The part is the outer shell of a toy robot's right forearm, between elbow and hand. Measure from the elbow axis: y runs towards the shoulder, and z outwards from the seam.

Elbow: the upper arm ends in a round tongue 14.2 mm across with a 6.6 mm bore, its face at z = 4.5. A rubber ring on the far side pushes the tongue against your half. The joint folds 90° forwards; the upper arm's sleeve takes 42° of that at the front.

Wrist, at y = -34: the hand's round neck is 7 mm across, along the forearm, and ends in a 10.4 mm flange that starts at y = -31.25. A 7 × 1.5 mm O-ring goes between that flange and your end wall and should be squeezed by about a fifth.

A silver oval, 8.6 × 14 mm with a 3 mm peg, is cemented on at y = -16.5. The elbow holds 14 mN·m. We build 200,000 a year, in white.

Both joints brake by friction, so what matters here is where the rubbing faces lie. I mould the shell in ABS with 1.5 mm walls.

The elbow is a boss 15 mm across with its inner face at z = 4.5, right against the tongue. A 6.45 mm pivot grows from it to the seam. A 2 mm screw from the inner half runs up the pivot's middle and clamps the joint where it is loaded; a second one holds the shell at y = -25. The sleeve's front is cut back by 48°, the rest of the 90° fold.

Solid, the elbow's boss would be 4.2 mm thick, nearly three times the walls, and would sink both outside and on the rubbing face. So it is cored from the seam side by a ring groove round the pivot, 12 mm across and 2.2 mm deep. Towards the hand the boss runs into the sleeve for about 130°, and the rim there would still be 3 mm thick, so over the middle 100° of that stretch the groove widens to 15 mm and meets the wall round the tongue. The wider part is 1.9 mm deep at most and keeps 1.5 mm below the sleeve's skin, which slopes in at the back; at full depth over the whole stretch it would break out there. That leaves 1.5 to 2.3 mm of skin above most of the groove, and the tongue rubs on the rim around the other 260°.

The wrist end wall is 1.5 mm thick, so at the seam its inside lies at y = -32.5 and the ring gets 1.25 mm. The wall's 1.2° of draft narrows that to 1.16 mm at the ring's top, so the squeeze runs from 17 to 23%, about a fifth on average. Its bore is 7.2 mm for the 7 mm neck.

The oval gets a flat seat at z = 8.7, 8.9 × 14.3 mm, and a 3.16 mm hole for its peg, which leaves room for cement.

The part in build123d (millimetres):

```python
"""Right forearm outer.

The sizes below have y towards the shoulder, as in the brief. The last step mirrors the shell, so in the result y runs from the elbow towards the hand and the wrist is at y = +34.
"""

from bisect import bisect
from functools import cache
from itertools import accumulate
from math import acos, cos, hypot, pi, radians, sin, tan
from build123d import *

THIN = 1.5
DRAFT, RIB_DRAFT, LEAST, LEAN = 1.2, 0.7, 0.6, 2  # degrees on outer walls, on ribs and bosses, in seats, and of a sculpted skin at its seam
PLAY, CEMENT = 0.2, 0.08  # running clearance on a diameter, cement line
PILOT = 1.6
CLEAR = 2.2
BOSS, WELL, WELL_TUBE, WELL_FLOOR, SPIGOT = 4.2, 4.4, 6.6, 2.4, 0.8  # a boss enters the floor of the screw well opposite
PEG = 3
GLAND = 1.2
FAR = 40  # beyond every skin
PIVOT = 6.4
FOREARM = 34
ELBOW_RANGE = 90
ELBOW_R = 7.5
ELBOW_TONGUE = 4.5
ELBOW_FACE = 8.7
ELBOW_CORE = (12, 6.7)  # the groove in the elbow's boss: its diameter, and how far out it reaches
SLEEVE_CUT = 42
FORE = [(-30, 10.4, 9.3, 3), (-22, 10.2, 9.2, 3), (-12, 10.9, 9.5, 3), (-5, 10.6, 8.8, 3), (2, 9.6, 7.8, 3)]
CUFF = [(-FOREARM, 9.8, 8.5, 3), (-31, 11.6, 10.4, 3), (-28.5, 11.5, 10.3, 3), (-26, 11.1, 10, 3)]
OVAL_AT, OVAL = -16.5, (8.6, 14, 3.3)
FORE_SCREW = (0, -25, 7)
ELBOW_FLOOR = 6.6
WRIST_D = 7
WRIST_FLANGE = 10.4
WRIST_LUG = (7, 2.4)


def slope(angle):
    return tan(radians(angle))


def box(x, y, wide, high, r=None):
    """A rectangle's corners about its middle."""
    return [(x + sx * wide / 2, y + sy * high / 2, *([r] if r else [])) for sx, sy in ((-1, -1), (1, -1), (1, 1), (-1, 1))]


def turned(points, angle, about=(0, 0)):
    c, s = cos(radians(angle)), sin(radians(angle))
    return [(about[0] + p[0] * c - p[1] * s, about[1] + p[0] * s + p[1] * c, *p[2:]) for p in points]


def corners(points, z, inset):
    """Each corner of a polygon moved in by inset, with the directions of its sides and its radius."""
    spots = [Vector(p[0], p[1], z) for p in points]
    way = 1 if sum(a.cross(b).Z for a, b in zip(spots, spots[1:] + spots[:1])) > 0 else -1
    for k, spot in enumerate(spots):
        a, b = (spot - spots[k - 1]).normalized(), (spots[(k + 1) % len(spots)] - spot).normalized()
        radius = max(points[k][2] - inset * (1 if a.cross(b).Z * way > 0 else -1), 0.2) if len(points[k]) > 2 else 0
        yield spot + Vector(0, 0, way).cross(a + b) * (inset / (1 + a.dot(b))), a, b, radius


def outline(points, z=0, inset=0):
    """A closed outline through corners (x, y) or (x, y, radius)."""
    ends = []
    for spot, a, b, radius in corners(points, z, inset):
        run = radius * tan(acos(min(a.dot(b), 1)) / 2)
        ends.append((spot - a * run, spot + b * run, a, run))
    edges = []
    for k, (start, end, heading, run) in enumerate(ends):
        edges.append(Edge.make_line(ends[k - 1][1], start))
        if run:
            edges.append(Edge.make_tangent_arc(start, heading, end))
    return Wire(edges)


def prism(points, z0, z1, draft=DRAFT, inset=0, shape=outline):
    """An outline extruded from z0 to z1; it narrows on the way by draft, or widens if that is negative."""
    if not draft:
        return Solid.extrude(Face(shape(points, z0, inset)), (0, 0, z1 - z0))
    return Solid.make_loft([shape(points, z0, inset), shape(points, z1, inset + abs(z1 - z0) * slope(draft))], True)


def post(at, z0, z1, d, draft=RIB_DRAFT):
    """A round post of diameter d at z0, with draft as for prism."""
    plane, high = Plane((at[0], at[1], z0), (1, 0, 0), (0, 0, 1 if z1 > z0 else -1)), abs(z1 - z0)
    return Solid.make_cone(d / 2, d / 2 - high * slope(draft), high, plane) if draft else Solid.make_cylinder(d / 2, high, plane)


def rib(points, side, tip=0):
    """A rib that runs from the skin down to tip and is thicker at its root."""
    return prism(points, side * tip, side * FAR, -RIB_DRAFT)


def pillar(at, side, d, tip=0):
    return post(at, side * tip, side * FAR, d, -RIB_DRAFT)


def tie(at, angle, side, wide=BOSS - 1, long=6, tip=0):
    """A web from a boss to the wall close by, so that no slit is left between them."""
    return rib(turned(box(long / 2, 0, long, wide), angle, at), side, tip)


def pilot(at, mouth, end):
    """The cored hole of a tapping screw."""
    return post(at, mouth, end, PILOT + 0.08, LEAST)


def bore(start, end, d):
    """A cylinder between two points of the seam."""
    way = Vector(*end) - Vector(*start)
    return Solid.make_cylinder(d / 2, way.length, Plane(Vector(*start), (0, 0, -1), way))


def faired(rows, count=160):
    """Many rows on curves that pass through the given ones without overshoot."""
    steps = [hypot(b[0] - a[0], max(abs(v - u) for u, v in zip(a[1:5], b[1:5]))) for a, b in zip(rows, rows[1:])]
    rates = [[(v - u) / h for u, v in zip(a, b)] for a, b, h in zip(rows, rows[1:], steps)]
    slopes = [rates[0], *([2 * p * q / (p + q) if p * q > 0 else 0 for p, q in zip(a, b)] for a, b in zip(rates, rates[1:])), rates[-1]]
    run, out = [0, *accumulate(steps)], []
    for i in range(count + 1):
        k = min(bisect(run, s := run[-1] * i / count) - 1, len(steps) - 1)
        t, h = (s - run[k]) / steps[k], steps[k]
        out.append([(1 + 2 * t) * (1 - t) ** 2 * a + t * (1 - t) ** 2 * h * p + t * t * (3 - 2 * t) * b + t * t * (t - 1) * h * q for a, b, p, q in zip(rows[k], rows[k + 1], slopes[k], slopes[k + 1])])
    return out


def stations(rows, inset, open_ends, count):
    """Evenly spaced sections of the surface that lies inset below the skin."""
    fine = faired(rows)
    places = [r[0] for r in fine]

    def row_at(v):
        k = min(max(bisect(places, v) - 1, 0), len(fine) - 2)
        t = min(max((v - places[k]) / (places[k + 1] - places[k]), 0), 1)
        return [a + (b - a) * t for a, b in zip(fine[k], fine[k + 1])]

    def sunk(v):
        ball = [(row_at(v + inset * sin(t * pi / 40)), inset * cos(t * pi / 40)) for t in range(-20, 21)]
        pick = min if inset > 0 else max
        return [v, *(s * pick(s * r[i] - rise for r, rise in ball) for i, s in ((1, -1), (2, 1), (3, 1), (4, 1))), row_at(v)[5]]

    first, last = places[0] + (-0.5 if open_ends[0] else inset), places[-1] - (-0.5 if open_ends[1] else inset)
    fine_in = [r for k in range(201) if min((r := sunk(first + (last - first) * k / 200))[2] - r[1], 2 * r[3], 2 * r[4]) > 1.5]
    run = [0, *accumulate(hypot(b[0] - a[0], max(abs(v - u) for u, v in zip(a[1:5], b[1:5]))) for a, b in zip(fine_in, fine_in[1:]))]
    spots = [(min(bisect(run, s := run[-1] * k / (count - 1)) - 1, len(run) - 2), s) for k in range(count)]
    return [sunk(fine_in[k][0] + (fine_in[k + 1][0] - fine_in[k][0]) * (s - run[k]) / (run[k + 1] - run[k])) for k, s in spots]


def arch(points):
    return Edge.make_bspline(points, [0] * 3 + list(range(len(points) - 2)) + [len(points) - 3] * 3, 3)


def hull(rows, side, inset=0, open_ends=(False, False), along="Y", count=16):
    """A sculpted half lofted through rows (place, from, to, height above the seam, height below it, fullness); side = 0 gives both halves.
    With inset it is the surface that far under the skin, and reaches a little past the seam."""
    wires, past = [], 0.3 if inset and side else 0
    for k, (v, u0, u1, above, below, full) in enumerate(stations(rows, inset, open_ends, count)):
        boxy, tilt = (2 ** (-1 / full) - 0.707) / 0.184, slope(DRAFT) * (1 - 2 * k / (count - 1))
        quarter = [(1, 0), (1, 0.19 + 0.25 * boxy), (0.85 + 0.14 * boxy, 0.6 + 0.33 * boxy), (0.42 + 0.18 * boxy, 0.97 + 0.03 * min(2 * boxy, 1))]
        edges = []
        for s in (side,) if side else (1, -1):
            high, poles = above if s > 0 else below, []
            for a, b in [(-a, b) for a, b in quarter] + [(0, 1)] + quarter[::-1]:
                z = b * high or -past
                u, w = (u0 + u1) / 2 + a * ((u1 - u0) / 2 - z * slope(LEAN)), v + z * tilt
                poles.append((u, w, s * z) if along == "Y" else (w, u, s * z))
            edges.append(arch(poles))
        wires.append(Wire(edges + [Edge.make_line(poles[-1], poles[0])] * abs(side)))
    return Solid.make_loft(wires)


def centred(rows):
    """Rows for hull from rows with one half width, and one or two heights."""
    return [(r[0], -r[1], r[1], r[2], r[-2], r[-1]) for r in rows]


def screw_bosses(screws, side, wells):
    """What stands inside a shell for its screws: well tubes in one half, bosses in the other."""
    return [pillar(at, side, WELL_TUBE if side == wells else BOSS) for at in screws]


def screw_holes(screws, side, wells, spigot=True, floor=WELL_FLOOR):
    """Cuts the wells, or adds the spigots and cores their pilots."""
    if side == wells:
        add([tool for at in screws for tool in (post(at, side * floor, side * FAR, WELL, -RIB_DRAFT), post(at, -side, side * (floor + 1), CLEAR, 0))]
            + [post(at, side * SPIGOT, -side * 0.5, BOSS + 0.05, -5) for at in screws if spigot], mode=Mode.SUBTRACT)
    else:
        if spigot:
            add([post(at, 0, -side * SPIGOT, BOSS, 5) for at in screws])
        add([pilot(at, -side, side * at[2]) for at in screws], mode=Mode.SUBTRACT)


def elbow_wedge(angle, up):
    """What a sleeve keeps beside the elbow: its front is cut back by angle, its back meets the other sleeve when the arm is straight."""
    return [(0, 0), (20, 0), (20, up * 40), (-20, up * 40), (-20, up * 20 * slope(angle))]


@cache
def fore_skin(side, inset=0):
    return hull(centred(FORE), side, inset, count=9)


def forearm_skin(side, inset=0):
    with BuildPart() as arm:
        add(fore_skin(side, inset))
        add(prism(elbow_wedge(ELBOW_RANGE - SLEEVE_CUT, -1), -side, side * 12, DRAFT, inset), mode=Mode.INTERSECT)
        add(hull(centred(CUFF), side, inset, count=8))
    return arm.part


def elbow_core():
    """The groove that thins the elbow's boss; towards the hand it widens, and stays a wall's thickness under the skin."""
    d, top = ELBOW_CORE
    with BuildPart() as core:
        add(forearm_skin(1, THIN))
        add(post((0, 0), ELBOW_TONGUE, ELBOW_FACE - 0.8 - THIN, 2 * ELBOW_R), mode=Mode.INTERSECT)
        add(post((0, 0), ELBOW_TONGUE, top, d))
        add(post((0, 0), ELBOW_TONGUE, top, PIVOT + 0.05, -LEAST), mode=Mode.SUBTRACT)  # the pivot's root
    return core.part


@cache
def forearm_half(side):
    cheek, half = ELBOW_TONGUE + PLAY * (side < 0), WRIST_LUG[1]
    with BuildPart() as room:
        add(forearm_skin(side, THIN))
        add(screw_bosses([FORE_SCREW], side, -1) + [post((0, 0), -side, side * FAR, 2 * ELBOW_R + 2.8, -DRAFT)], mode=Mode.SUBTRACT)
        if side > 0:
            add(rib(box(0, OVAL_AT, OVAL[0] + 1.6, OVAL[1] + 1.6, 4), side, ELBOW_FACE - 1.4) + tie(FORE_SCREW, 90, side, tip=ELBOW_FACE - 1.4), mode=Mode.SUBTRACT)
        else:  # wrist stops
            add([rib(box(s * (WRIST_FLANGE / 2 + 4.4), -FOREARM + 2.8, 8, 4.6), side, half + 0.05) for s in (1, -1)], mode=Mode.SUBTRACT)
    with BuildPart() as shell:
        add(forearm_skin(side))
        add(room.part, mode=Mode.SUBTRACT)
        add(post((0, 0), side * (ELBOW_FACE - 0.8), side * FAR, 2 * ELBOW_R + 1.4, -20), mode=Mode.SUBTRACT)
        add(post((0, 0), side * cheek, side * ELBOW_FACE, 2 * ELBOW_R, DRAFT))
        add(post((0, 0), side * cheek, -side, 2 * ELBOW_R + 0.2, -RIB_DRAFT), mode=Mode.SUBTRACT)
        if side > 0:
            add(elbow_core(), mode=Mode.SUBTRACT)
        add(post((0, 0), side * cheek, 0, PIVOT + 0.05, LEAST))
        if side < 0:  # groove for the rubber ring
            add(post((0, 0), -cheek, -ELBOW_TONGUE - GLAND, PIVOT + 4.2, LEAST) - post((0, 0), 0, -FAR, PIVOT + 0.4, -LEAST), mode=Mode.SUBTRACT)
        screw_holes([FORE_SCREW], side, -1)
        screw_holes([(0, 0, 7)], side, -1, spigot=False, floor=ELBOW_FLOOR)
        add(bore((0, -FOREARM - 1), (0, -FOREARM + 2.5), WRIST_D + PLAY), mode=Mode.SUBTRACT)
        add(post((0, 0), side * (ELBOW_FACE - 0.5), side * FAR, 9, -20) - post((0, 0), side * (ELBOW_FACE - 0.5), side * (ELBOW_FACE + 1), 6.4, 20), mode=Mode.SUBTRACT)
        if side > 0:
            add(post((0, OVAL_AT), 0, FAR, PEG + 2 * CEMENT, 0), mode=Mode.SUBTRACT)
            add(Pos(0, OVAL_AT, ELBOW_FACE) * Solid.extrude(Face(Wire([Edge.make_ellipse(OVAL[0] / 2 + 0.15, OVAL[1] / 2 + 0.15)])), (0, 0, 3)), mode=Mode.SUBTRACT)
    return shell.part


piece = forearm_half(1)

with BuildPart() as twin:
    add(mirror(piece, Plane.XZ, mode=Mode.PRIVATE))

result = twin.part
```
